This is the last link of a hydraulic finger; six are needed a year. It closes the chain and holds the end of the pressure tube.

Datum: last hinge z=0, tube axis x=y=0, y toward the palm. The hinge lies at y=16.65 on a 3 mm pin, with clips 26.5 mm apart. The link before ends in a knuckle 13 mm wide, of 3.85 mm radius. Beside it, out to x=±10, are a stop face at z=−3.9 on the tube's half and a ledge at z=−6.4 on the palm's half. The step between them, at y=16.65 and facing the palm, ends the curl. Movement: 0 to 25 degrees.

The tube, 18 mm with a 4 mm wall, ends at z=15.2 on a plug with 13.5 mm ribs. The wall must be squeezed to little over half. The plug's 17 mm head is 1.3 mm thick; behind it is a 6 mm shank, 8 mm long, with an M3 thread.

A shell, 21.4 mm wide inside, covers z=7.7 to 28, with M2 screws from the back at z=18.5 and 24.5. The tube thrusts with up to 445 N; the grip adds 10 N.

The full thrust of the tube ends here, beside small threads and a thin cup, so I mill this link from 7075. Tumbling then takes off the sharp edges.

The cup has a bore of 17.8 mm. Against 13.5 mm ribs it squeezes the wall from 4 to 2.15 mm, and a 1.2 mm lead-in lets the rubber enter. The body is 21 mm wide to fit the shell, which leaves a 1.6 mm cup wall. Oil at 1.75 MPa would load that with about 10 MPa.

The plug's head rests on the cup's floor at z=16.5. Its shank enters a 6.5 mm socket, and an M3 screw from the end at z=28 draws it in.

Toward the hinge the part becomes a fork 26 mm wide with a 13.8 mm gap, 0.4 mm clear of the knuckle on each side. Square heels on the tube's side stop the link straight. Slanted tails on the palm's side lie flat against the step at 25 degrees, with their ends 0.3 mm clear of the ledge.

The model, in CadQuery:

```python
"""Fingertip. The cup that squeezes the tube onto its plug and takes its thrust, with the last fork. The hinge lies at z = 0."""

import cadquery as cq

LINK_CURL = 25
TUBE_D = 18
GRIP_BORE = TUBE_D - 0.2  # squeezes the tube onto the plug's ribs
PLUG_SHANK_D = 6
PLUG_SHANK_L = 8
RING_B_W = 15.4
KNUCKLE_W = 13
LUG_W = 26
SIDE_PLAY = 0.4
PLATE_A_Y, PLATE_A_T, PLATE_GAP, PLATE_B_T = 12.8, 3.6, 0.2, 3.9
PLATE_B_Y = PLATE_A_Y + PLATE_A_T + PLATE_GAP
PALM_Y = PLATE_B_Y + PLATE_B_T
HINGE_Y, KNUCKLE_R = (PLATE_A_Y + PALM_Y) / 2, (PALM_Y - PLATE_A_Y) / 2
FORK_DEPTH = KNUCKLE_R + 0.3
TAIL_FOOT = 3.65
TAIL_L = 6.1
HINGE_HOLE = 3.1
GRIP_LEAD = 1.2
TIP_W, TIP_METAL_L, TIP_LUG_L, TIP_CUP, TIP_SCREWS = 21, 28, 7, 16.5, (18.5, 24.5)
COARSE = {2: 0.4, 2.5: 0.45, 3: 0.5, 4: 0.7, 5: 0.8}
CLEAR = {2: 2.4, 2.5: 2.9, 3: 3.4, 4: 4.5, 5: 5.5}
UP = (True, True, False)


def tapped(plane, points, size, length):
    """A thread of that length in a core hole, which is two pitches deeper."""
    pitch = COARSE[size]
    core = plane.pushPoints(points).circle((size - pitch) / 2).extrude(-(length + 2 * pitch))
    thread = plane.pushPoints(points).circle(size / 2).extrude(-length)
    return core.union(thread)


def lugs(z, length):
    """The fork that takes the knuckle before it, with its hinge at z. Each lug has a square heel on the tube's side and a tail on the palm's."""
    hinge = cq.Workplane("YZ", origin=(0, HINGE_Y, z))
    curled = hinge.transformed(rotate=(0, 0, LINK_CURL))
    heel = (
        hinge.center(0, (length - KNUCKLE_R) / 2)
        .rect(2 * KNUCKLE_R, KNUCKLE_R + length)
        .extrude(LUG_W / 2, both=True)
    )
    tail = (
        curled.center(KNUCKLE_R, -TAIL_L / 2)
        .rect(2 * KNUCKLE_R, TAIL_L)
        .extrude(LUG_W / 2, both=True)
    )
    foot = (
        curled.center(-KNUCKLE_R / 2, -TAIL_FOOT - TAIL_L / 2)
        .rect(KNUCKLE_R, TAIL_L)
        .extrude(LUG_W, both=True)
    )
    palm = cq.Workplane("XY").box(2 * LUG_W, PALM_Y, 4 * PALM_Y).translate((0, 1.5 * PALM_Y, z))
    gap = cq.Workplane("XY").box(KNUCKLE_W + 2 * SIDE_PLAY, 4 * PALM_Y, 4 * PALM_Y).translate((0, 0, z))
    return heel.union(tail).cut(foot).cut(palm).cut(gap)


TIP_FACE = RING_B_W / 2

body = (
    cq.Workplane("XY", origin=(0, 0, TIP_FACE))
    .moveTo(-TIP_W / 2, 0)
    .threePointArc((0, -TIP_W / 2), (TIP_W / 2, 0))
    .lineTo(TIP_W / 2, PALM_Y)
    .lineTo(-TIP_W / 2, PALM_Y)
    .close()
    .extrude(TIP_METAL_L - TIP_FACE)
)
root = cq.Workplane("XY", origin=(0, HINGE_Y, FORK_DEPTH))
bridge = root.box(LUG_W, 2 * KNUCKLE_R, TIP_LUG_L - FORK_DEPTH, centered=UP)
neck = root.box(TIP_W, 2 * KNUCKLE_R, TIP_FACE - FORK_DEPTH, centered=UP)

# tube seat with its lead, plug socket and screw hole
socket_r, socket_top = (PLUG_SHANK_D + 0.5) / 2, TIP_CUP + PLUG_SHANK_L + 0.5
bore = (
    cq.Workplane("XZ")
    .polyline([
        (0, TIP_FACE),
        (GRIP_BORE / 2 + GRIP_LEAD, TIP_FACE),
        (GRIP_BORE / 2, TIP_FACE + GRIP_LEAD),
        (GRIP_BORE / 2, TIP_CUP),
        (socket_r, TIP_CUP),
        (socket_r, socket_top),
        (CLEAR[3] / 2, socket_top),
        (CLEAR[3] / 2, TIP_METAL_L),
        (0, TIP_METAL_L),
    ])
    .close()
    .revolve(360, (0, 0), (0, 1))
)
hinge_hole = (
    cq.Workplane("YZ", origin=(0, HINGE_Y, 0))
    .circle(HINGE_HOLE / 2)
    .extrude(LUG_W / 2, both=True)
)
screws = tapped(cq.Workplane("XZ", origin=(0, -TIP_W / 2, 0)), [(0, z) for z in TIP_SCREWS], 2, 5)

result = (
    body.union(neck)
    .union(bridge)
    .union(lugs(0, TIP_LUG_L))
    .cut(bore)
    .cut(hinge_hole)
    .cut(screws)
)
```
